In a toy robot's trunk a vertical blade turns ±15.5° with the stride. This part takes that motion to both arms.

Origin: the blade's turning axis, at the height of its 2.2 mm cross hole; forward is positive. The blade is 3 mm thick and 9 mm wide.

Each arm's crank has a downward-open fork, about 4.8 mm wide where it is driven. The driving point lies 16.9 mm to the side at height 0. The fork overhangs that point by 2.5 mm toward the middle, and its shoulder axis rises 18.5° outward, so contact must allow tilt and sliding. Within its slip range, a clutch limits the force there to 8.3 N.

Solder leads stand 9.3 mm ahead of the axis and a battery lid 8.7 mm behind. On the bench the arms are laid in first, this part next, and the blade last, from behind; a screwdriver can reach only from behind. We build 100,000 robots a year.

Tilting and sliding in a fork calls for a ball, and rubbing at every stride calls for acetal. The part is injection moulded with its parting through the balls.

Each ball is 4.6 mm, about 0.2 mm under the fork's width. Its neck is 3.6 mm thick and reaches 3.2 mm from the ball's centre, so the beam begins beyond the fork's 2.5 mm overhang. At 8.3 N the neck bends at 8.3 × 3.2 / 4.6 = 6 MPa, far below acetal's 65.

The beam grows from 4 mm high at the necks to 7 mm near the middle. There it passes in front of the blade as a 2.5 mm bridge, with a channel open to the rear. The blade drops into that channel, whose sides flare 3° to lead it in and keep the two square. One 2 × 8 mm screw from behind passes through the blade and bites 5 mm into the bridge and its boss, which ends 7 mm ahead of the axis.

CAD program (CadQuery, mm):

```python
"""Yoke. Its balls swing the arms. It lies in their forks before the rocker's blade is laid into its channel and screwed to it.
Drawn in its place in the robot: z is the height above the floor and forward is -y. The blade turns about x = y = 0, and its cross hole lies at z = 189."""

import math
import cadquery as cq

CORE_DRAFT = 0.6
SCREW_PILOT, SCREW_BOSS = 1.55, 4.2
SHOULDER_X, SHOULDER_Z, ARM_SPLAY = 43.4, 210.5, 18.5  # the arm's frame: x along the shoulder axis, z up the arm
BALL_D, BALL_NECK, BALL_REACH = 4.6, 3.6, 3.2  # reach: from its centre to the root of its neck
ROCKER_T = 3
ROCKER_HALF = 4.5
ARM_BALL_X = -32
ARM_CRANK_R = 12
YOKE_HALF, YOKE_H, YOKE_DEPTH = 7.5, 7, (4, 7)  # the bridge before the blade, and its boss


def tan(degrees):
    return math.tan(math.radians(degrees))


def mirrored(half):
    """A whole outline from its right half."""
    return [*half, *((-u, v) for u, v in reversed(half))]


def arm_ball():
    """(x, z) of the ball that works the left shoulder."""
    splay = math.radians(ARM_SPLAY)
    return (
        SHOULDER_X + ARM_BALL_X * math.cos(splay) + ARM_CRANK_R * math.sin(splay),
        SHOULDER_Z + ARM_BALL_X * math.sin(splay) - ARM_CRANK_R * math.cos(splay),
    )


(x, z), (bridge, boss), back = arm_ball(), YOKE_DEPTH, ROCKER_T / 2
root, half = x - BALL_REACH, YOKE_H / 2
thick = BALL_NECK / 2 + 0.2

beam = (
    cq.Workplane("XZ", origin=(0, 0, z))
    .polyline(mirrored([(YOKE_HALF, -half), (root, -thick), (root, thick), (YOKE_HALF, half)]))
    .close()
    .extrude(thick, taper=1)
)
beam = beam.union(beam.mirror("XZ"))

front = cq.Workplane("XZ", origin=(0, 0, z)).rect(2 * YOKE_HALF, YOKE_H).extrude(bridge, taper=1)

screw_boss = (
    cq.Workplane("XZ", origin=(0, -bridge, z))
    .circle(SCREW_BOSS / 2 + (boss - bridge) * tan(CORE_DRAFT))
    .extrude(boss - bridge, taper=CORE_DRAFT)
)

# A ball on its neck at each end of the beam
ball = (
    cq.Workplane("YZ", origin=(root - 1, 0, z))
    .circle(BALL_NECK / 2)
    .extrude(BALL_REACH + 1)
    .union(cq.Workplane("YZ", origin=(x, 0, z)).sphere(BALL_D / 2))
)

# The blade's channel, widening toward the back
inner = ROCKER_HALF + 0.03
outer = inner + (back + bridge) * tan(3)
channel = (
    cq.Workplane("XY", origin=(0, 0, z))
    .polyline([(-inner, -back), (inner, -back), (outer, bridge), (-outer, bridge)])
    .close()
    .extrude(YOKE_H, both=True)
)

# Pilot hole with a lead-in
r = SCREW_PILOT / 2
pilot = (
    cq.Workplane("XY", origin=(0, 0, z))
    .polyline([
        (0, -(back - 1)),
        (r + 0.35, -(back - 1)),
        (r + 0.35, -back),
        (r + 0.04, -(back + 0.4)),
        (r + 0.04 - boss * tan(CORE_DRAFT), -(back + boss)),
        (0, -(back + boss)),
    ])
    .close()
    .revolve(360, (0, 0), (0, 1))
)

result = (
    beam.union(front)
    .union(screw_boss)
    .union(ball)
    .union(ball.mirror("YZ"))
    .cut(channel)
    .cut(pilot)
)
```
